Each of the two wrist motors of a robot hangs on a plate like this, by which its toothed belt is tensioned; with 400 robots a year that makes 800. The motor has a 60 mm square flange, 7 mm thick, with a Ø50 pilot 3 mm high and four holes for M4 screws on a 70 mm circle, at 45° to the belt. It reaches through a window 66 mm long in the forearm's wall, so that its flange face is level with the wall's outer face. Round the window, centred on the motor, are four M5 threads, 82 mm apart along the belt and 36 mm across. The motor must shift 3 mm either way along the belt, which pulls with 138 N at peak. The plate lies under a closed cover, and the motor's screws can only be turned from behind its flange.

The plate bridges the window, so it is 104 mm long and 66 mm wide, and lies on the wall with the motor hanging behind it.

Four slots, 5.5 mm wide and 6 mm long between centres, run along the belt and give the 3 mm of travel each way. The M5 screws then hold by friction, which is far more than a 138 N pull needs.

Since the motor's screws come from behind, the plate itself carries the M4 threads. An M4 × 12 screw passes the 7 mm flange and engages 5 mm, so I make the plate 6 mm thick and of steel; aluminium would give weak threads at that depth.

The centre hole is 50.4 mm. It locates the pilot roughly, which is enough because the belt's length sets the final place.

All this is one laser-cut outline with tapped holes. Zinc plating prevents rust.

The model, in OpenSCAD:

```openscad
// Wrist tension plate.

$fn = 96;

eps = 0.01;

CLEAR_5 = 5.5;  // clearance hole for an M5 screw

// Wrist motor, axes 5 and 6
MOTOR_PILOT = 50;
MOTOR_CIRCLE = 70;
MOTOR_SCREW = 4;

TENSION_T = 6;
WRIST_PLATE = [104, 66];
WRIST_PLATE_SCREWS = [82, 36];
CORNER = 6;
SLOT_TRAVEL = 6;  // between the centres of a slot's ends

module rounded_rectangle(size, r) {
    offset(r = r)
        square([size.x - 2 * r, size.y - 2 * r], center = true);
}

module slot(travel, d) {
    hull()
        for (x = [-travel / 2, travel / 2])
            translate([x, 0])
                circle(d = d);
}

// A motor's plate; its slots run along the belt.
module tension_outline() {
    difference() {
        rounded_rectangle(WRIST_PLATE, CORNER);
        circle(r = MOTOR_PILOT / 2 + 0.2, $fn = 192);
        for (x = [-1, 1], y = [-1, 1])
            translate([x * WRIST_PLATE_SCREWS.x / 2, y * WRIST_PLATE_SCREWS.y / 2])
                slot(SLOT_TRAVEL, CLEAR_5);
    }
}

module motor_holes() {
    for (k = [0 : 3])
        rotate([0, 0, 45 + 90 * k])
            translate([MOTOR_CIRCLE / 2, 0, -eps])
                cylinder(h = TENSION_T + 2 * eps, d = MOTOR_SCREW);
}

difference() {
    linear_extrude(height = TENSION_T)
        tension_outline();
    motor_holes();
}
```
